In the elbow of a demolition machine's arm, a cylinder works a pair of short links through a 50 mm pin. This part is the bearing housing at the end of one short link. Distances count from the arm's middle plane. The link is a 15 mm plate whose inner face is at 41 mm, with a hole cut to suit the part. Inside it lies the cylinder's rod eye, which ends at 39.5 mm; outside, a guide link begins at 96.5 mm. The pin runs in two plain bronze bushes, each 58 mm outside and 25 mm long. Each housing takes up to 70 kN, and the joint swings under load all day in dust, so it must be greased. At two a machine, the shop makes 24 a year.

The pin's load has to be spread over more width than a 15 mm link offers, so the link gets a long turned sleeve. It is S355, because it is welded into the plate.

It is 55 mm long. That fills the room from the link's inner face to 0.5 mm short of the guide link, and so keeps the joint from wandering sideways. Both bushes fit with 5 mm between them. At 70 kN their pressure is 70,000 / (2 x 25 x 50) = 28 MPa, moderate for greased bronze.

A 6 mm hole for a grease nipple enters at mid-length, where the gap between the bushes leads the grease to both. The bore is 58 mm and the outside 74 mm, which leaves an 8 mm wall for the nipple's thread and the weld. Each end has a 1 mm lead-in, so that the bushes start straight when they are pressed in.

The model, in CadQuery:

```python
"""Elbow link boss. z runs along the bore from its mid-length, which lies 68.5 mm from the arm's middle plane."""

import cadquery as cq

END_PLAY = 0.5
LEAD_IN = 1
NIPPLE = 6

LINK_INSIDE = 96.5
SHORT_LINK_INSIDE = 41
PLAIN_BUSHES = {40: 46, 50: 58}
LINK_BOSS_LENGTH = LINK_INSIDE - END_PLAY - SHORT_LINK_INSIDE
ELBOW_BOSS = (74, PLAIN_BUSHES[50], LINK_BOSS_LENGTH)


def sleeve(outside, bore, length, nipple_at=None, lead_in=LEAD_IN):
    """A hub, boss or spacer, with a lead-in at each end. A hub's nipple fills the room between its two bushes."""
    piece = (
        cq.Workplane("XY", origin=(0, 0, -length / 2))
        .circle(outside / 2)
        .circle(bore / 2)
        .extrude(length)
        .faces("|Z")
        .edges()
        .chamfer(lead_in)
    )
    if nipple_at is not None:
        nipple = cq.Workplane("YZ").center(0, nipple_at).circle(NIPPLE / 2).extrude(outside)
        piece = piece.cut(nipple)
    return piece


result = sleeve(*ELBOW_BOSS, nipple_at=0)
```
